Air leaves a solvent bench through four long slots in a flat panel. Behind each slot a shutter sets how far it is open, so that the draw can be balanced by hand. Four per bench, 160 a year.

Measure from the slot's centre. The slot is 1,224 mm long and 10 mm high, in 1.5 mm sheet. At x = ±628 mm the panel has upright slots, 6 mm wide and 15 mm long, centred 1 mm above the main slot's centreline. M5 thumb nuts in front of the panel clamp the shutter through these. It must go from shut to fully open, and its travel should stop there by itself.

The slots are 75 mm apart. Panel and shutters come out together through a window 1,300 mm wide. The plenum behind is 98 mm deep, and the air rises in it. A 25 mm angle runs across its back wall, with its top 37 mm below the centre of the third slot from the bottom. Suction of up to 240 Pa pulls the 65 mm strips of panel between slots back against the shutters, about 20 N on each.

Each shutter is an angle bent from 1.5 mm 304, laser cut and passivated. Its upright face lies against the panel and a 25 mm flange points back along the lower edge. A flat strip 24 mm high would have only 7 mm⁴ against bowing; the angle has about 4,400, so 20 N spread between the studs bends it by a millimetre or so. The flange still leaves 73 mm of the plenum free for rising air. Only at the third shutter, whose flange comes within 8 mm of the height of the back wall's angle, does the way narrow to about 49 mm. That is enough, as only the lower two slots' air passes there, from 20 mm of opening in all.

Between the ends the face is cut down to 1 mm below the stud holes' centres, over exactly the slot's 1,224 mm. What remains at each end is an ear with a 5 mm hole for a pressed-in stud. In its 15 mm slot the stud moves from 4 mm below the main slot's centre to 6 mm above. The edge therefore moves from −5 to +5 mm, which is fully open to shut, with no separate stops.

The length is 1,290 mm, so the shutter passes the window with 5 mm at each end.

CAD program (build123d, mm):

```python
"""Shutter. The origin is midway between the stud holes, on the face that meets the panel; y points back and z up.
It lies at the slot's centre when the slot is 6 mm open."""

from build123d import *

WIDTH = 1397
SHEET = 1.5
PLATE = 2
BEND_R = 2
FLANGE = 25
BRIM = 15
INNER = WIDTH - 2 * PLATE
SLOT_L = 1224
SLOT_H = 10
SLOT_OPEN = 6
SHUTTER_L = 1290
SHUTTER_X = 628


def folded(line, t=SHEET):
    """Section of a bent sheet that lies to the left of the line. A third number is a bend's own radius."""
    points = [Vector(p[:2]) for p in line]
    radii = [(p[2] if len(p) > 2 else BEND_R) + t * ((b - a).cross(c - b).Z > 0)
             for p, a, b, c in zip(line[1:], points, points[1:], points[2:])]
    with BuildSketch() as section:
        with BuildLine():
            FilletPolyline(points, radius=radii)
            offset(amount=t, side=Side.LEFT)
        make_face()
    return section.sketch


def span(line, length=INNER):
    """A bent sheet that runs along x."""
    with BuildPart() as part:
        with BuildSketch(Plane.YZ):
            add(folded(line))
        extrude(amount=length / 2, both=True)
    return part.part


# An angle behind each slot, with an ear for a stud at each end
with BuildPart() as part:
    add(span([(0, BRIM), (0, -FLANGE), (FLANGE, -FLANGE)], SHUTTER_L))
    with BuildSketch(Plane.XZ):
        with Locations((0, SLOT_H / 2 - SLOT_OPEN)):
            RectangleRounded(SLOT_L, FLANGE, BEND_R, align=(Align.CENTER, Align.MIN))
        with Locations((-SHUTTER_X, 0), (SHUTTER_X, 0)):
            Circle(5 / 2)
    extrude(amount=-SHEET, mode=Mode.SUBTRACT)

result = part.part
```
